- Handle of a hand-held eight-channel pipette. One hand holds it, a hook rests on the index finger, and the thumb works a plunger on top.
- Datum: handle axis, stations downward from the top; "front" is the hook's side.
- Thumbwheel, 17.5 mm across, stations 8 to 25: reachable from both sides. It turns on a 12.4 mm journal at station 36 to 39.
- Top bush, guides the wheel's upper end. Its 21 mm flange sits in the bore's mouth at station 3.2, and two barbs, one on each side, catch at station 9.3.
- Lock ring, 19.8 mm across, slides above the journal and is keyed by a rib 1.8 mm wide.
- Volume counter, read from the front at stations 42 to 58. The upper end of its 1.5 mm pinion axle, 9.15 mm behind the axis, is held in the handle at station 37.5.
- Internal frame, 18.8 mm across, enters from below and is drawn up by two 1.7 mm screws, 13.5 mm behind the axis and 3.6 mm to each side. It centres on a 20.2 mm cone at station 97.5.
- Ejector rod, 4 mm, 16.2 mm behind the axis, with a 10.6 mm button stem above it, centred 16.7 mm behind the axis. The rod's collar slides in the handle's lower end, from station 84 down.
- Load: 100 N from the thumb, taken by the hook.
- Autoclave at 121 °C; ethanol wipes. 10,000 a year.

The shape has to suit a hand outside and line up five mechanisms inside, so I mould it in one piece. Glass-filled PP bears the autoclave and ethanol and is light.

A 3 mm bulkhead at station 35.7 divides it. Wheel and lock ring drop in from above, the frame comes from below, and the bulkhead carries the wheel's journal and the screw heads. Both bores widen toward their open ends, so a core can leave each way. The lower taper also seats the frame's cone.

Scoops on both sides go down to 6.9 mm from the axis, which leaves the wheel 1.85 mm proud for either hand. The counter's opening is 16 × 5.2 mm and flares outward, so it can be read at an angle.

The hook is 3.7 mm thick and about 23 mm wide at 17 mm from the axis. It is dished and thins toward its rounded edges, so its section has about 93 mm⁴ and reaches 2.5 mm from its neutral axis: a modulus of 37 mm³, against 52 for a flat bar. With 100 N acting 10 mm farther out, it sees 1,000/37, about 27 MPa. That is under half of the 70 MPa or so that a coupled PP with 30% glass bears at room temperature. Raised ribs near the lower end add grip.

The model, in CadQuery:

```python
"""Body, laid along x: stations run toward +x, and the front faces +y."""

import math
import cadquery as cq

PLAY = 0.2
GRIP = [(3, 15, 24.3, 11.3), (6, 13.2, 24.3, 11.5), (10, 12.4, 24.4, 11.7), (16, 12.2, 24.5, 11.8), (26, 12.2, 24.6, 11.9), (40, 12.3, 24.5, 11.9),
        (58, 12.3, 24.1, 11.8), (78, 12.2, 23.6, 11.6), (99, 12, 23.2, 11.6)]
HEAD = [(-12, 2, 8.6, 11, 0), (-6, 0.9, 8.6, 11.8, 0), (0, 0, 8, 12.2, 0.2), (6, -0.8, 6.4, 12.1, 0.8), (12, -1.6, 3.6, 11.8, 1.7), (17, -1.9, 1.8, 11.6, 2.2),
        (22, -1.3, 2.2, 11.5, 2.2), (27, 0.4, 4.2, 11.4, 2), (31, 2.8, 6.9, 10.7, 1.6), (34, 5.5, 9.4, 8.6, 1), (35.6, 7.6, 10.6, 5.8, 0.4), (36.4, 9.3, 10.3, 2.5, 0)]
PAD_Y, PAD = 6.5, [(30.5, 11.6, 2.5), (32, 12.8, 5.6), (36, 13.3, 8.2), (44, 13.6, 9.4), (53, 13.7, 9.7), (63, 13.6, 9.2), (70, 13.3, 7.8), (74.5, 12.8, 5.2), (76, 11.6, 2.5)]
SCOOP = [(2, 14), (6.7, 14), (11, 6.9), (33.3, 6.9), (37.4, 14), (37.4, 15), (2, 15)]  # station, height of the thumb scoop's floor
BODY_END, SHOULDER, FLAT = 97.5, 18.4, -10.4
BULKHEAD, BULKHEAD_UNDER, BORE_D, ROOM_D, ROOM_BACK, ROOM_SLOPE = 35.7, 38.7, 19.8, 19.1, 21, 0.0095
KEY_W, KEY_R = 1.8, 10.7
SIGHT, SIGHT_L, SIGHT_W, BEVEL = 50, 16, 5.2, 3.6
GRIP_RIBS = [(82.2, 8.9), (86.2, 8.2), (90.2, 7), (94.2, 5)]  # station, how far round it runs
BADGE = [(55.3, -8.6), (57, -6.9), (63, -3.5), (73.3, 1.7), (81.8, 3.6), (87.9, 1.7), (90.2, -5.5), (90.3, -12.3), (87.9, -15.2), (78.3, -15.4), (66.4, -13.4), (57, -10.6)]
SWOOSH = [(31, -26), (37, -19.3), (46, -12), (56.3, -5.6), (66.5, 0), (81.7, 5.2), (89, 3), (91.7, -5.5), (91.9, -17), (91.9, -26)]
RELIEF = 0.35
FRAME_SCREWS, FRAME_SCREW_SEAT = [(-13.5, 3.6), (-13.5, -3.6)], BULKHEAD + 1.5
JOURNAL_D = 12.4
BUSH_SEAT = 3.2
BUSH_D = 21
MOUTH_D = BORE_D + 0.02 * (BULKHEAD - BUSH_SEAT)
MODULE = 0.65
RING_TEETH = 20
PINION_TEETH = 8
PINION_Y = -MODULE * (RING_TEETH + PINION_TEETH) / 2 - 0.05  # axle of the counter's carry pinions
AXLE_D = 1.5
AXLE_TOP = 37.5
EJECTOR_Y = -16.2
STEM_Y = -16.7
STEM_D = 10.6
BUTTON_FACE = -10.7
ROD_GUIDE = 4.3


def spin_x(outline, y=0, z=0):
    """Revolves an outline of stations and diameters about an axis along x."""
    plane = cq.Plane((0, y, z), (1, 0, 0), (0, -0.8, -0.6))
    return cq.Workplane(plane).polyline([(s, d / 2) for s, d in outline]).close().revolve(360, (0, 0, 0), (1, 0, 0))


def solid(*corners):
    """Closes a run of corners on the axis."""
    return [(corners[0][0], 0), *corners, (corners[-1][0], 0)]


def across(station, y=0):
    return cq.Plane((station, y, 0), (0, 1, 0), (1, 0, 0))


def upward(station, y=0):
    """A workplane across the body that faces its top end."""
    return cq.Workplane(cq.Plane((station, y, 0), (0, 1, 0), (-1, 0, 0)))


def loft(sections, ruled=False):
    return cq.Workplane(obj=cq.Solid.makeLoft(sections, ruled))


def flare(station):
    """The two ends of a drafted pocket that opens at the top: station, growth of its outline."""
    return (station, 0), (-15, (station + 15) * math.tan(math.radians(0.55)))


def slab(station, u, width):
    """A rectangular pocket of range u, out through the top end, with draft and sharp corners."""
    sections = [
        upward(x).moveTo(sum(u) / 2, 0).rect(u[1] - u[0] + 2 * g, width + 2 * g).val()
        for x, g in flare(station)
    ]
    return loft(sections, ruled=True)


def oval(plane, front, back, half, n=2, long_back=1, dish=0):
    """A closed section: front and back along the plane's x, half along its y; n says how full it is. Both sides lean in from the parting."""
    points = []
    for angle in [15 * k for k in range(6)] + [90 + 15 * k / long_back for k in range(6 * long_back + 1)]:
        c, s = math.cos(math.radians(angle)), math.sin(math.radians(angle))
        r = (abs(c) ** n + s ** n) ** (-1 / n)
        reach = front if c > 0 else back
        points.append((r * c * (reach - min(0.025 * half, reach / 3) * r * s) + dish * (1 - (r * s) ** 2), r * s * half))
    step = half * math.radians(15)
    ways = [(-0.025 * step, step), (-0.025 * step, -step / long_back)]
    sides = [
        cq.Edge.makeSpline(
            [cq.Vector(u, side * v) for u, v in points],
            tangents=[cq.Vector(u, side * v) for u, v in ways],
            parameters=list(range(len(points))),
            scale=False,
        )
        for side in (1, -1)
    ]
    return cq.Wire.assembleEdges(sides).moved(cq.Location(plane))


def even(rows, count=24):
    """Rows at even steps, on curves that pass through the given ones without overshooting."""
    steps = [math.dist(a, b) for a, b in zip(rows, rows[1:])]
    rates = [[(v - u) / h for u, v in zip(a, b)] for a, b, h in zip(rows, rows[1:], steps)]
    slopes = [rates[0], *([2 * p * q / (p + q) if p * q > 0 else 0 for p, q in zip(a, b)] for a, b in zip(rates, rates[1:])), rates[-1]]
    for i in range(count):
        s, k = i * sum(steps) / (count - 1), 0
        while k < len(steps) - 1 and s > steps[k]:
            s, k = s - steps[k], k + 1
        t, h = s / steps[k], steps[k]
        yield [a + t * t * (3 - 2 * t) * (b - a) + t * (1 - t) * h * ((1 - t) * p - t * q) for a, b, p, q in zip(rows[k], rows[k + 1], slopes[k], slopes[k + 1])]


def grip(grow=0):
    return loft([oval(across(x), front + grow, back + grow, half + grow, long_back=2) for x, front, back, half in even(GRIP)])


def upper_room():
    """Wheel bore, keyway and ejector pocket, and the holes through the bulkhead."""
    journal = JOURNAL_D + PLAY
    room = spin_x(solid((-15, BUSH_D + 0.6), (BUSH_SEAT, BUSH_D + PLAY), (BUSH_SEAT, MOUTH_D), (BULKHEAD, BORE_D), (BULKHEAD, journal), (BULKHEAD_UNDER, journal)))
    room = room.union(slab(BULKHEAD, (0, KEY_R + 0.1), KEY_W + PLAY))
    room = room.union(slab(BUSH_SEAT, (0, KEY_R + 1.9), KEY_W + 0.9))
    room = room.union(slab(BULKHEAD, (STEM_Y, 0), 7.2))
    r, flat = (STEM_D + PLAY) / 2, BUTTON_FACE - STEM_Y
    stem = [
        upward(x, STEM_Y)
        .moveTo(flat + g, -r - g)
        .lineTo(flat + g, r + g)
        .lineTo(0, r + g)
        .threePointArc((-r - g, 0), (0, -r - g))
        .close()
        .val()
        for x, g in flare(BULKHEAD)
    ]
    room = room.union(loft(stem, ruled=True))
    room = room.union(spin_x(solid((BULKHEAD, ROD_GUIDE), (BULKHEAD_UNDER, ROD_GUIDE)), y=EJECTOR_Y))
    for y, z in FRAME_SCREWS:
        room = room.union(spin_x(solid((BULKHEAD, 3.4), (FRAME_SCREW_SEAT, 3.4), (FRAME_SCREW_SEAT, 2), (BULKHEAD_UNDER, 2)), y=y, z=z))
    return room


def lower_room():
    """Room for the frame and the ejector collar under the bulkhead."""
    end = BODY_END + 15
    grow = ROOM_SLOPE * (end - BULKHEAD_UNDER)
    sections = [
        cq.Workplane(across(x))
        .polyline([(-11, 7.8 + g), (-8.7, 5.6 + g), (-5, 5.6 + g), (-5, -5.6 - g), (-8.7, -5.6 - g), (-11, -7.8 - g)])
        .spline([(-17.5 - 0.7 * g, -4.9 - 0.8 * g), (-ROOM_BACK - g, 0), (-17.5 - 0.7 * g, 4.9 + 0.8 * g), (-11, 7.8 + g)], includeCurrent=True)
        .close()
        .val()
        for x, g in ((BULKHEAD_UNDER, 0), (end, grow))
    ]
    return (
        loft(sections, ruled=True)
        .union(spin_x(solid((BULKHEAD_UNDER, ROOM_D), (end, ROOM_D + 2 * grow))))
        .union(spin_x(solid((AXLE_TOP - 0.3, AXLE_D + 0.1), (BULKHEAD_UNDER, AXLE_D + 0.1)), y=PINION_Y))
    )


def sight():
    """The counter window's bevelled opening, less its pointer."""
    sections = [
        cq.Sketch()
        .rect(SIGHT_L + 2 * grow, SIGHT_W + 2 * grow)
        .vertices()
        .fillet(0.6 + 0.7 * grow)
        .moved(cq.Location((0, 0, -y)))
        for y, grow in ((8, 0), (10.6, 0.05), (15, BEVEL))
    ]
    opening = cq.Workplane("XZ", origin=(SIGHT, 0, 0)).placeSketch(*sections).loft(ruled=True)
    pointer = (
        cq.Workplane("XZ", origin=(SIGHT + SIGHT_L / 2, 7, 0))
        .polyline([(-1, -0.15), (1, -0.7), (1, 0.7), (-1, 0.15)])
        .close()
        .extrude(-3.8)
    )
    return opening.cut(pointer)


def end_cuts():
    """The notch for the ejector button, and the slanted lower end."""
    notch = (
        cq.Workplane("XY", origin=(0, 0, -14))
        .polyline([(-15, FLAT + 0.35), (-15, -27), (SHOULDER + 1.2, -27), (SHOULDER, FLAT)])
        .close()
        .extrude(28)
        .edges(cq.selectors.NearestToPointSelector((SHOULDER, FLAT, 0)))
        .fillet(1.5)
    )
    lower_end = (
        cq.Workplane("XY", origin=(0, 0, -14))
        .polyline([(BODY_END, 16), (BODY_END, -10), (BODY_END - 2.8, -27), (BODY_END + 15, -27), (BODY_END + 15, 16)])
        .close()
        .extrude(28)
    )
    return notch, lower_end


panel = cq.Workplane("XY").spline(SWOOSH).close().extrude(15).mirror("XY", union=True).cut(grip(-RELIEF))

outer = cq.Edge.makeSpline([cq.Vector(x, y) for x, y in BADGE], periodic=True)
inner = cq.Edge.makeSpline(
    [outer.positionAt(k / 60) + outer.tangentAt(k / 60).cross(cq.Vector(0, 0, 1)) * 0.5 for k in range(60)],
    periodic=True,
)
badge_ring = cq.Solid.extrudeLinear(cq.Wire.assembleEdges([outer]), [cq.Wire.assembleEdges([inner])], cq.Vector(0, 0, 15))
badge_line = cq.Workplane(obj=badge_ring).mirror("XY", union=True).cut(grip(-2 * RELIEF))

ribs = (
    cq.Workplane("XY", origin=(0, 0, -15))
    .pushPoints([(x, y + 5) for x, y in GRIP_RIBS])
    .slot2D(10, 1.4, 90)
    .extrude(30)
    .intersect(grip(RELIEF))
)

pad = loft([oval(across(x, PAD_Y), crest - PAD_Y, 6, half) for x, crest, half in even(PAD)])

scoops = (
    cq.Workplane("XZ", origin=(0, 30, 0))
    .polyline(SCOOP)
    .close()
    .extrude(60)
    .edges("|Y")
    .edges("<Z")
    .fillet(5)
    .mirror("XY", union=True)
)

head = loft([oval(cq.Plane(((top + under) / 2, y, 0), (1, 0, 0), (0, -1, 0)), (under - top) / 2, (under - top) / 2, half, 4, dish=dish)
             for y, top, under, half, dish in even(HEAD)])

# raised rim round the bore
rim = cq.Workplane(cq.Plane((0.8, 3, 0), (-0.16, 1, 0), (1, 0.16, 0))).ellipse(11, 10.4).extrude(2.6)

body = grip().cut(panel).cut(badge_line).union(ribs).union(pad).cut(scoops).union(head).union(rim)
for room in (*end_cuts(), upper_room(), lower_room(), sight()):
    body = body.cut(room)

result = body
```
